Where a valve passes through the wall of a glass vacuum vessel, an FKM O-ring of 18 mm bore and 3 mm cord seals against the outside of the glass, and this part must hold the ring in place and set its squeeze between 15 and 25 %. A 12.7 mm threaded stem runs through the 13.5 mm hole in the glass, and a valve body 28 mm across, with a flat end face, screws along it and clamps the part towards the wall, which leans 0.5° from square to the stem, is flat for 13 mm to either side of its axis, and then rises. Vacuum reaches 68 kPa, which over the ring's 24 mm outside adds 31 N towards the glass; methanol, ethyl acetate and dichloromethane can creep through the hole at 15 to 40 °C, and FKM swells in the first two; make 1,000 a year.

As the body is tightened, a boss 2.4 mm high lands on the glass and stops the clamping: the 3 mm cord is squeezed by 0.6/3 = 20 %. The wall's lean spreads this to about 16 to 22 % round the ring, still within the limits, once the boss's upper edge has given 0.04 mm. PTFE creeps under a lasting load, and another 0.1 mm would take the squeeze past 25 % at the top. So the body is tightened by hand only, to about 1 N·m: this clamps with some 1/(0.2 × 0.0127) = 390 N, on average 3.5 MPa over the 111 mm² of boss that face the glass. The upper edge bears first and gives most, but for it to give 0.14 mm in all, the boss must be pressed in by 0.14 - 9 × tan 0.5° = 0.06 mm on average, or 2.5 % of its height, and at this pressure PTFE gives only some 1 to 2 %.

The boss is 18 mm across, the ring's own bore, so it backs the ring against the inward pull of the vacuum. It also shields the ring from solvent splashing through the hole, but doesn't seal it off: the wall's lean leaves up to 0.12 mm open at the boss's lower edge, where a film can creep through. Spills are therefore wiped up at once, and a swollen ring is replaced. PTFE resists all the solvents named and is soft enough to bear on glass. It can't be injection moulded, so it is turned from rod.

The 28 mm flange covers the ring, and can be 1.4 mm thin as the body's flat face supports it. Its rim overhangs the rising glass, but the boss holds it clear. The 13 mm bore passes the 12.7 mm stem.

The part in CadQuery (millimetres):

```python
"""Seal washer. Its boss carries the O-ring against the vacuum, and lands on the glass when the ring is squeezed."""

import cadquery as cq

VALVE_D = 28
ORING_BORE = 18
ORING_GAP = 2.4
WASHER_T, WASHER_BORE = 1.4, 13

result = (
    cq.Workplane("XY")
    .circle(ORING_BORE / 2)
    .extrude(ORING_GAP)
    .faces(">Z")
    .workplane()
    .circle(VALVE_D / 2)
    .extrude(WASHER_T)
    .faces(">Z")
    .workplane()
    .hole(WASHER_BORE)
)
```
